Under a plastic hood on the roof of a robot cell, three supports carry the hood's flat top and a lid. They stand on a circle of 128 mm radius.

Heights are from the roof's upper face. The hood's top skin is 3.1 mm thick, and its outer face must lie at 120 mm; a 2 mm lid lies on it. The roof is an 8 mm plate with 4.5 mm holes, reached from below. Hood and lid have 5 mm holes; the lid comes off from above for access to plugs and fuses.

If someone pushes against the hood with 150 N sideways, each support takes 50 N at its top. Thirty a year.

The hood's inner face fixes the length: 120 − 3.1 = 116.9 mm. The pillar is a plain round bar of 6061-T6, turned to length and tapped M4, 10 mm deep, at both ends. A screw from below and one from above hold everything, so the lid comes off without loosening the pillar.

The diameter follows from the push. At the foot, 50 N × 116.9 mm = 5.8 N m. On a 12 mm bar with its tapped hole that is 35 MPa, which is little for this alloy. The joint matters more. The pillar tips over the edge of its end face, 5.5 mm from the screw's axis, so the screw must pull with 5.8 / 0.0055 = 1,050 N, which an M4 can give. An 8 mm bar would need about 1,660 N. Both ends have a 0.5 mm chamfer.

The part in build123d (millimetres):

```python
"""Hood pillar."""

import math
from typing import NamedTuple
from build123d import *

HOOD_WALL = 3.1
HOOD_TOP = 120
PILLAR_D = 12
PZ = (0, 0, 1)
NZ = (0, 0, -1)
UP = (Align.CENTER, Align.CENTER, Align.MIN)
COARSE = {2.5: 0.45, 3: 0.5, 4: 0.7, 5: 0.8, 6: 1, 8: 1.25}
LEAD_IN = 0.5


def tan(angle):
    return math.tan(math.radians(angle))


def facing(at, way):
    return Plane(tuple(at), z_dir=tuple(way)).location


class Holes(NamedTuple):
    """Like holes: their mouths, the way into the piece, and their form. A thread is plain at its major diameter."""

    places: list
    along: tuple
    d: float
    depth: float
    kind: str = "drilled"
    through: bool = False
    counterbore: tuple = (0, 0)
    countersink: float = 0
    fine_pitch: float = 0
    pointed: bool = False

    @property
    def pitch(self):
        return self.fine_pitch or COARSE[self.d]

    @property
    def drill_depth(self):
        return self.depth + (2 * self.pitch if self.kind == "tapped" and not self.through else 0)

    def seats(self, lift=0):
        """Where the screws' heads bear."""
        return [facing(Vector(p) + Vector(self.along) * (self.counterbore[1] - lift), -Vector(self.along)) for p in self.places]

    def threads(self):
        return [{"male": False, "d": self.d, "pitch": self.pitch, "from": Vector(p), "to": Vector(p) + Vector(self.along) * self.depth} for p in self.places]


def cut_holes(*sets):
    for holes in sets:
        with Locations(*[facing(p, holes.along) for p in holes.places]):
            Cylinder(holes.d / 2, holes.depth, align=UP, mode=Mode.SUBTRACT)
            if holes.drill_depth > holes.depth:
                Cylinder((holes.d - holes.pitch) / 2, holes.drill_depth, align=UP, mode=Mode.SUBTRACT)
            if holes.pointed:
                with Locations((0, 0, holes.depth)):
                    Cone(holes.d / 2, 0, holes.d / 2 / tan(59), align=UP, mode=Mode.SUBTRACT)
            if holes.counterbore[0]:
                Cylinder(holes.counterbore[0] / 2, holes.counterbore[1], align=UP, mode=Mode.SUBTRACT)
            if holes.countersink:
                Cone(holes.countersink / 2, 0, holes.countersink / 2, align=UP, mode=Mode.SUBTRACT)


def disc(d, z0, z1, mode=Mode.ADD):
    with Locations((0, 0, z0)):
        Cylinder(d / 2, z1 - z0, align=UP, mode=mode)


PILLAR_L = HOOD_TOP - HOOD_WALL
PILLAR_THREADS = [Holes([(0, 0, 0)], PZ, 4, 10, "tapped"), Holes([(0, 0, PILLAR_L)], NZ, 4, 10, "tapped")]

with BuildPart() as pillar:
    disc(PILLAR_D, 0, PILLAR_L)
    chamfer(pillar.edges().filter_by(GeomType.CIRCLE), LEAD_IN)
    cut_holes(*PILLAR_THREADS)

result = pillar.part
```
